- Closes the rod end of an electric cylinder, guides the rod, and stops the piston at full stroke.
- Datum: the barrel's end face. Barrel: 56 mm square, 44 mm honed bore opening to 45.5 mm over the last 2 mm, and M5 threads on a 42 mm square.
- Rod: 24.9 mm, sliding at 250 mm/s, concentric with the bore.
- Guide bush: 29 mm outside, 20 mm long, pressed in from the inner side.
- Wiper: 33 mm case in a seat 5 mm deep, fitted from outside.
- Rubber buffer, 40 mm outside and 29 mm inside: glued to an inner face that lies 12 mm inside the barrel.
- Buffer blows reach about 7 kN outward.
- Keep within 20 mm outside the datum, where the rod's joint comes down.
- Indoor use. 300 a year.

Concentricity decides the layout. A 43.96 mm spigot, 12 mm long, enters the honed bore, and its end face carries the buffer. The bush's seat opens in that same face, so spigot and seat can be cut in one set-up.

The cap is milled from aluminium: at this volume a casting would still need every one of these faces machined. Outside the barrel it is 15 mm thick. Spigot and plate together give 27 mm of depth: 20 for the bush, 5 for the wiper, and a 2 mm web between them with a 26 mm hole, which clears the rod.

Four M5 screws go into the barrel's threads. A 7 kN blow puts 1,750 N on each, or 123 MPa. Their heads are sunk, so they don't stand up toward the joint. The corners are chamfered by 3 mm, and the outer edge by 1 mm.

The model, in OpenSCAD:

```openscad
// Front cap. z points outward along the rod; the barrel's end face, the datum, lies at z = 596 (CAP_Z).

$fn = 96;
eps = 0.01;

CAP_Z = 596;
CAP_TOP = 611;
BARREL_W = 56;
BORE = 44;
TIE = 21;
TIE_HOLES = [for (x = [-TIE, TIE], y = [-TIE, TIE]) [x, y]];
BLOCK_CORNER = 3;
CAP_SPIGOT_Z = 584;
BUSH_D = 29;
BUSH_L = 20;
WIPER_D = 33;
WIPER_H = 5;
ROD_PASS = 26;
TIE_D = 5;
TIE_CLEAR = 5.5;
TIE_CBORE = 9.5;
TOP_CHAMFER = 1;
LEAD_IN = 0.5;
HEAD_SINK = 0.2;
SLIP = 0.04;
SPIGOT_D = BORE - SLIP;

// A square with chamfered corners.
module chamfered_square(w, corner) {
    a = w / 2;
    b = a - corner;
    polygon([[a, -b], [a, b], [b, a], [-b, a], [-a, b], [-a, -b], [-b, -a], [b, -a]]);
}

// Revolves a profile of (diameter, z) about z.
module turned(profile) {
    rotate_extrude()
        polygon([for (p = profile) [p[0] / 2, p[1]]]);
}

module block() {
    h = CAP_TOP - CAP_Z;
    translate([0, 0, CAP_Z])
        hull() {
            linear_extrude(h - TOP_CHAMFER)
                chamfered_square(BARREL_W, BLOCK_CORNER);
            linear_extrude(h)
                offset(delta = -TOP_CHAMFER)
                    chamfered_square(BARREL_W, BLOCK_CORNER);
        }
}

// A round pilot with a lead-in, rooted in the block.
module spigot() {
    turned([
        [0, CAP_Z + 1],
        [SPIGOT_D, CAP_Z + 1],
        [SPIGOT_D, CAP_SPIGOT_Z + LEAD_IN],
        [SPIGOT_D - 2 * LEAD_IN, CAP_SPIGOT_Z],
        [0, CAP_SPIGOT_Z]
    ]);
}

// Bush seat, rod passage and wiper seat, with chamfered mouths.
module rod_bore() {
    mouth = 2 * (LEAD_IN + eps);
    turned([
        [0, CAP_SPIGOT_Z - eps],
        [BUSH_D + mouth, CAP_SPIGOT_Z - eps],
        [BUSH_D, CAP_SPIGOT_Z + LEAD_IN],
        [BUSH_D, CAP_SPIGOT_Z + BUSH_L],
        [ROD_PASS, CAP_SPIGOT_Z + BUSH_L],
        [ROD_PASS, CAP_TOP - WIPER_H],
        [WIPER_D, CAP_TOP - WIPER_H],
        [WIPER_D, CAP_TOP - LEAD_IN],
        [WIPER_D + mouth, CAP_TOP + eps],
        [0, CAP_TOP + eps]
    ]);
}

module counterbored() {
    translate([0, 0, CAP_Z - eps])
        cylinder(d = TIE_CLEAR, h = CAP_TOP - CAP_Z + 2 * eps);
    translate([0, 0, CAP_TOP - TIE_D - HEAD_SINK])
        cylinder(d = TIE_CBORE, h = TIE_D + HEAD_SINK + eps);
}

difference() {
    union() {
        block();
        spigot();
    }
    rod_bore();
    for (p = TIE_HOLES)
        translate(p) counterbored();
}
```
